- Frame of a small motorised positioning stage, 88.5 mm long between its end plates. Datum: base z = 0, free end x = 0, centre plane y = 0.
- Guide rail: 7 mm wide, underside at z = 2.8, from x = 0.5 to 88.5. Six M3 button screws (heads 5.7 × 1.65) from below, 15 mm apart from x = 7.
- Carriage inside: 17 mm wide up to z = 9.3, 20.2 up to 18.8, 15.8 up to 20.8. Above that a 7.8 mm neck leaves through the top. Its outer parts pass over at z = 25.8.
- End plates: four M2 screws each, on a 20.4 mm square centred at z = 12.7, reaching 3.3 mm in.
- Host plate below: M2.5 screws and two 3 mm pins; no screw may reach the guide.
- End switches: M2 screws in both sides, z = 15.8, 3.4 mm from each end.
- A 10.4 mm dust film may cover the top.
- Load: 80 N along x at z = 32.
- Indoors; 500 a year.

The carriage needs a wide cavity under a narrow opening. An extruded 6063-T6 profile gives that without undercutting, and 500 pieces use only 44 m a year.

The section is 25.4 mm square with 2 mm walls. Its 9.4 mm slot leaves 0.8 mm each side of the neck, and the film overlaps it by 0.5 mm each side, of which the rounded edges leave 0.1 mm flat. The walls have thick feet, 17.6 mm apart, which clear the 17 mm carriage by 0.3 mm each side. These feet hold the lower end screws and the blind M2.5 host threads, 5 mm deep. Filled top corners hold the upper end screws.

An extruded floor is not true enough for a guide, so the rail seat is milled through the slot, 7.05 mm wide and 1 mm into the 3.8 mm floor. The rail's screw heads are sunk 1.8 mm to stay off the host. The pin holes are cut in line with the seat, 60 mm apart, so the host's pins set the travel's direction.

The model, in CadQuery:

```python
"""Body."""

import math
import cadquery as cq

PITCH = {1.6: 0.35, 2: 0.4, 2.5: 0.45, 3: 0.5}
CLEARANCE = {1.6: 1.8, 2: 2.2, 2.5: 2.7, 3: 3.4}
DRILL_POINT = 140
DRILL_PAST = 3  # pitches that a blind hole is drilled past its thread
LEAD_IN = 0.3
BODY_LENGTH = 88.5
BODY_SIDE = 25.4
BODY_RADIUS = 2.6
SLOT_WIDTH = 9.4
LIP = 3
LIP_RADIUS = 0.4
WALL, INNER_RADIUS = 2, 1
FLOOR = 3.8
TOP_BOSS = 3  # corner filling that takes the end screws
SILL_WIDTH, SILL_HEIGHT = 3.9, 8.5  # the walls' thick feet, beside the block's path
SEAT_HEIGHT = 2.8  # milled rail seat
SEAT_PLAY = 0.05
CORNER_PATTERN = 20.4
CORNER_THREAD_DEPTH = 4.5
SWITCH_HOLE_INSET, SWITCH_HOLE_HEIGHT = 3.4, 15.8  # M2, for the optional limit switches; the carriage clears screws that go in 6
MOUNT_PITCH, MOUNT_ROWS, MOUNT_DEPTH = 25, 21, 5  # M2.5, blind in the sills, so that no screw of the host can reach the guide
PIN_HOLE_D, PIN_HOLE_SPAN = 3, 60  # H7, under the rail: the host's pins line up the travel
RAIL_WIDTH = 7
RAIL_LENGTH = 88
RAIL_PITCH = 15
RAIL_SCREWS = 6
RAIL_HEAD_D, RAIL_HEAD_DEPTH = 6, 1.8
RAIL_X = BODY_LENGTH - RAIL_LENGTH / 2


def point_height(d):
    return d / 2 / math.tan(math.radians(DRILL_POINT / 2))


def tapped(d, depth, past=DRILL_PAST):
    """A blind thread, plain at its major diameter, over its tap drill."""
    drill = d - PITCH[d]
    bottom = depth + past * PITCH[d]
    return (
        cq.Workplane("XZ")
        .polyline([
            (0, 0), (d / 2, 0), (d / 2, -depth), (drill / 2, -depth),
            (drill / 2, -bottom), (0, -bottom - point_height(drill)),
        ])
        .close()
        .revolve(360, (0, 0, 0), (0, 1, 0))
        .val()
    )


def body_corners():
    """The corners (y, z, radius) of the extrusion's section."""
    side, inside, lip, sill = BODY_SIDE / 2, BODY_SIDE / 2 - WALL, BODY_SIDE - LIP, BODY_SIDE / 2 - SILL_WIDTH
    shoulder = (RAIL_WIDTH + SEAT_PLAY) / 2
    half = [(side, 0, BODY_RADIUS), (side, BODY_SIDE, BODY_RADIUS), (SLOT_WIDTH / 2, BODY_SIDE, LIP_RADIUS), (SLOT_WIDTH / 2, lip, LIP_RADIUS),
            (inside - TOP_BOSS, lip, INNER_RADIUS), (inside, lip - TOP_BOSS, INNER_RADIUS), (inside, SILL_HEIGHT, LIP_RADIUS),
            (sill, SILL_HEIGHT, LIP_RADIUS), (sill, FLOOR, LIP_RADIUS), (shoulder + LEAD_IN, FLOOR, 0),
            (shoulder, FLOOR - LEAD_IN, 0), (shoulder, SEAT_HEIGHT, 0)]
    return half + [(-y, z, radius) for y, z, radius in reversed(half)]


def along(places):
    """Picks the edges that run along the travel through (y, z) places."""
    return lambda e: any(math.hypot(e.Center().y - y, e.Center().z - z) < 0.01 for y, z in places)


corners = body_corners()
body = cq.Workplane("YZ").polyline([(y, z) for y, z, _ in corners]).close().extrude(BODY_LENGTH)
for radius in (BODY_RADIUS, INNER_RADIUS, LIP_RADIUS):
    places = [(y, z) for y, z, r in corners if r == radius]
    body = body.edges("|X").filter(along(places)).fillet(radius)

# corner screws
corner_thread = tapped(2, CORNER_THREAD_DEPTH)
for end in ("<X", ">X"):
    body = (
        body.faces(end).workplane(origin=(0, 0, BODY_SIDE / 2))
        .rarray(CORNER_PATTERN, CORNER_PATTERN, 2, 2)
        .cutEach(lambda loc: corner_thread.moved(loc), True)
    )

# rail screws
body = (
    body.faces("<Z").workplane(origin=(RAIL_X, 0, 0))
    .rarray(RAIL_PITCH, 1, RAIL_SCREWS, 1)
    .cboreHole(CLEARANCE[3], RAIL_HEAD_D, RAIL_HEAD_DEPTH, FLOOR)
)

# mounting threads
mount_thread = tapped(2.5, MOUNT_DEPTH)
body = (
    body.faces("<Z").workplane(origin=(BODY_LENGTH / 2, 0, 0))
    .rarray(MOUNT_PITCH, MOUNT_ROWS, 3, 2)
    .cutEach(lambda loc: mount_thread.moved(loc), True)
)

# pin holes
body = (
    body.faces("<Z").workplane(origin=(RAIL_X, 0, 0))
    .rarray(PIN_HOLE_SPAN, 1, 2, 1)
    .cskHole(PIN_HOLE_D, PIN_HOLE_D + 2 * LEAD_IN, 90, FLOOR)
)

# switch holes
for side in ("<Y", ">Y"):
    body = (
        body.faces(side).workplane(origin=(BODY_LENGTH / 2, 0, SWITCH_HOLE_HEIGHT))
        .rarray(BODY_LENGTH - 2 * SWITCH_HOLE_INSET, 1, 2, 1)
        .cskHole(2, 2 + 2 * LEAD_IN, 90, WALL)
    )

result = body
```
